The upper face of a delivery robot is one pane of tinted polycarbonate, 1.5 mm thick, with a lit display behind it. This part hides everything behind the pane except the display.

- Pane, outer face on the centre line, as distance ahead of mid wheelbase and height above the road: 1,045/690, 1,024/900, 998/1,040, 960/1,130, 895/1,182. It falls back toward its sides by about 30(x/355)² + 55(x/355)⁶.
- Pane outline: from 691 high up to 900 ahead of mid wheelbase; half width 344 at the foot, 328 at the top.
- Display: 344 × 80, centred 893 high, flat, 5 to 13 mm behind this part.
- Support: six tabs, 179 either side of the middle, at heights 740, 990 and 1,085. Their faces lie 9 mm behind the pane's outer face and need 6 mm free in front of them, so that the face can grow in the sun.
- Outdoors, in full sun and frost.
- 300 a year.

The mask has to follow a doubly curved pane closely and grow with it in the sun. I make it of black polycarbonate, the pane's own material, so heat doesn't shear the bond between them. At 300 a year a thermoformed sheet suits the shape: it is shallow and open, and needs only one simple tool.

The thickness comes from the stack. The tabs lie 9 mm behind the outer face and elastic adhesive fills the free 6, which leaves 3 mm for pane, bond and mask. Less 1.5 for the pane and 0.1 for the bond, the mask is 1.4 mm thick. It carries the pane on the six dabs.

Its outline is the pane's own, so no bright edge shows. The window is 340 × 76 with 8 mm corners, 2 mm inside the display all round, which hides the display's rim only from square in front. It is routed straight through from the front.

The window's edge alone doesn't hide enough from a slant. The display lies up to 13 mm behind it, and someone 1 m ahead with eyes 1.6 m up looks in about 28° off square: past a bare edge he or she sees 13 × tan 28° − 2 = 5 mm beyond the display's lower edge. So I close the gap with a strip of soft black EPDM foam, 6 mm wide, bonded to the mask's back flush with the window's edge all round. It is cut 1 mm deeper than the gap of 5 to 13 mm, so 6 to 14 mm deep, and its inner 2 mm press on the display's rim. The strip is a piece of its own, and the program leaves it off.

CAD program (CadQuery, mm):

```python
"""Face mask. Bonded into the visor, it hides all but the display"""

import math
import cadquery as cq

LENGTH = 2100
BOND = 0.1
SKIN = 3
VISOR_T = 1.5
SEAM = 1.5
BAND = [(-840, 146), (-920, 153), (-985, 180), (-1028, 240), (-1046, 330), (-1050, 480), (-1045, 690), (-1024, 900), (-998, 1040),
        (-960, 1130), (-895, 1182), (-790, 1205), (-600, 1212), (-300, 1215), (0, 1216)]
BAND_HALF, BAND_CROWN, BAND_SHOULDER = 355, 30, 55  # the band falls back toward its edges by crown and shoulder
ROOF_FALL, BAND_LOW = 0.06, 250  # share of that fall on the roof; the height that doesn't fall
EDGE_X, EDGE_Z, EDGE_LEAN = 364, 150, 2  # the plane in which black band and silver side meet
FACE_SEAM_Z = 690
ROOF_SEAM_Y = 900
EYE_Z = 893
PLINTH_Z = 1220
DISPLAY = (344, 80, 14)


def tan(degrees):
    return math.tan(math.radians(degrees))


def edge_x(z):
    """Where band and side meet at this height."""
    return EDGE_X - (z - EDGE_Z) * tan(EDGE_LEAN)


def spline(points):
    return cq.Edge.makeSpline(points, parameters=list(range(len(points))))


def closed(curve):
    """A curve closed by a straight line."""
    return cq.Wire.assembleEdges([curve, cq.Edge.makeLine(curve.endPoint(), curve.startPoint())])


def stations(points, count):
    """Even places along a spline through the points, each with its direction."""
    curve = cq.Edge.makeSpline([cq.Vector(*p) for p in points])
    return [(curve.positionAt(k / count), curve.tangentAt(k / count)) for k in range(count + 1)]


BAND_LINE = stations([(0, y, z) for y, z in BAND + [(-y, z) for y, z in BAND[-2::-1]]], 100)


def band_point(x, k, inset=0):
    """Station k of the band's section at x, and inset under its surface."""
    (p, way), u, high = BAND_LINE[k], x / BAND_HALF, BAND[-1][1] - BAND_LOW
    fall = BAND_CROWN * u ** 2 + BAND_SHOULDER * u ** 6
    rate = (2 * BAND_CROWN * u + 6 * BAND_SHOULDER * u ** 5) / BAND_HALF
    back = cq.Vector(0, -p.y / (LENGTH / 2), -ROOF_FALL * (p.z - BAND_LOW) / high)
    way = cq.Vector(0, way.y * (1 - fall / (LENGTH / 2)), way.z * (1 - ROOF_FALL * fall / high)).normalized()
    inward = cq.Vector(0, way.z, -way.y)
    return cq.Vector(x, p.y, p.z) + back * fall + inward * (inset * math.hypot(1, rate * back.dot(inward)))


def band(inset=0):
    """The body between the sides: face, roof and tail."""
    return cq.Solid.makeLoft([closed(spline([band_point(x, k, inset) for k in range(len(BAND_LINE))])) for x in range(-400, 401, 25)])


def face_line(low, top):
    """Outline in (x, z) of a cover between the two sides."""
    return [(side * (edge_x(z) - SEAM), z) for side, z in ((-1, low), (1, low), (1, top), (-1, top))]


def band_cover(line, from_y, outer=0, inner=SKIN):
    return (
        cq.Workplane("XZ", origin=(0, -from_y, 0))
        .polyline(line)
        .close()
        .extrude(LENGTH - from_y)
        .intersect(cq.Workplane(obj=band(outer)))
        .cut(cq.Workplane(obj=band(inner)))
    )


def upper_line():
    return face_line(FACE_SEAM_Z + SEAM / 2, PLINTH_Z)


display_window = (
    cq.Workplane("XZ", origin=(0, -ROOF_SEAM_Y, EYE_Z))
    .rect(DISPLAY[0] - 4, DISPLAY[1] - 4)
    .extrude(LENGTH - ROOF_SEAM_Y)
    .edges("|Y")
    .fillet(8)
)

mask = band_cover(upper_line(), ROOF_SEAM_Y, VISOR_T + BOND)
mask = mask.cut(display_window)  # a foam strip behind its edge, left off here, closes the gap to the display

result = mask
```
